Design the lock-side post of the frame that carries a cooler door on a server rack. Measure from the rack's rear face, the rack's centre line and the post's foot.

- The post is 2,000 mm high and ends 400 out. Rails join it at top and bottom.
- M6 rack threads: 386 out, at 175, 725, 1,275 and 1,825 up.
- Door foam: 14 wide, centred 351 out, free face 135.5 from the rack. Squeeze it 2.5 over the full height.
- Two rod keepers sit on a face 120 from the rack, on M5 screws 366.5 and 381.5 out, 132 and 1,958 up.
- Latch tongue: 3 thick, 24 wide, 125.75 to 128.75 from the rack. It turns about a point 374 out and 1,045 up, reaches 27, and rises from pointing down to pointing inward. It must draw in a door standing 5 too far out, then hold 200 N.

Indoor use; hands touch the edges. 600 a year.

One 2 mm DC01 sheet, laser-cut and folded three times, does all of this without tooling. A 50 mm flange lies on the rack, a web runs 120 forward, and a second flange takes the keepers. From its inner edge a rim runs on to 138, which squeezes the foam by 2.5. The section is open toward the middle, so a key reaches the screws inside.

The tongue enters a slot 37 high in the rim. The slot is 9 wide at the bottom and 4 at the top, and its aisle-side edge slopes 5 over a height of 14. That ramp pulls the door in; the straight part above it holds the tongue with 0.1 of play. The strip outside the slot narrows to 4.1. With 200 N on the straight part, its narrow end sees 362 N mm / 5.7 mm³ = 63 MPa.

Screw holes are 7.5 for M6 and 6 for M5. Cut edges are brushed to 0.25 before powder coating.

CAD program (CadQuery, mm):

```python
"""Lock upright."""

import cadquery as cq

WIDTH, HEIGHT, SILL = 800, 2000, 100
EDGE = WIDTH / 2
FRAME_T, FRAME_Y = 2, -120  # sheet and depth
RIM_X = 351
RIM_Y = -138
RACK_BOLTS = [(386, SILL + 175 + 550 * k) for k in range(4)]
SQUEEZE = 2.5
T = 1.5
FACE_Y = -145
SEAL_Y = FACE_Y + T
LOCK_X = 374
LOCK_Z = 1145
CAM_T = 3
ROD_T = 6
RIM_SLOT = (-21, 16)
LEAD_IN = 2 * SQUEEZE
ROD_Y = (SEAL_Y + FRAME_Y) / 2
CAM_Y = ROD_Y + ROD_T / 2
KEEPER_Z = 899
KEEPER_HOLES = [(-7.5, -14), (7.5, -14)]
KEEPER_BOLTS = [(LOCK_X + x, LOCK_Z + way * (KEEPER_Z - z)) for way in (1, -1) for x, z in KEEPER_HOLES]
EDGE_BREAK = 0.25  # brushed onto the cut edges of the long sheets that a hand meets
CLEAR = {5: 6, 6: 7.5}


def holes(y, points, d, depth=8):
    """Holes through the wall that lies at this y."""
    return cq.Workplane("XZ", origin=(0, y, 0)).pushPoints(points).circle(d / 2).extrude(depth, both=True)


def bends(piece, corners, radius):
    """Round the upright edges that stand at these corners."""
    return (
        piece.edges("|Z")
        .filter(lambda e: any(abs(e.Center().x - x) + abs(e.Center().y - y) < 0.001 for x, y in corners))
        .fillet(radius)
    )


def upright():
    t = FRAME_T
    left, right = RIM_X - t / 2, RIM_X + t / 2
    outside = [(EDGE, 0), (EDGE, FRAME_Y), (left, FRAME_Y + t)]
    inside = [(EDGE - t, -t), (EDGE - t, FRAME_Y + t), (right, FRAME_Y)]
    outline = [
        (left, 0), outside[0], outside[1], inside[2], (right, RIM_Y),
        (left, RIM_Y), outside[2], inside[1], inside[0], (left, -t),
    ]
    piece = cq.Workplane("XY").polyline(outline).close().extrude(HEIGHT)
    piece = bends(piece, inside, t)
    piece = bends(piece, outside, 2 * t)

    piece = piece.cut(holes(0, [(x, z - SILL) for x, z in RACK_BOLTS], CLEAR[6]))
    low, high = RIM_SLOT
    slot = (
        cq.Workplane("YZ", origin=(RIM_X, CAM_Y - 0.1, LOCK_Z - SILL))
        .polyline([(0, high), (0, 1), (-LEAD_IN, -13), (-LEAD_IN, low), (CAM_T + 1, low), (CAM_T + 1, high)])
        .close()
        .extrude(FRAME_T, both=True)
    )
    piece = piece.cut(slot)  # the cam's tongue rides up this slot's ramp
    return piece.cut(holes(FRAME_Y, [(x, z - SILL) for x, z in KEEPER_BOLTS], CLEAR[5]))


def across(line):
    return abs(line.Length() - FRAME_T) < 0.001


sheet = upright()
cuts = sheet.faces().filter(lambda face: len(face.Edges()) > 3 and any(map(across, face.Edges())))

result = cuts.edges().filter(lambda line: not across(line)).chamfer(EDGE_BREAK)
```
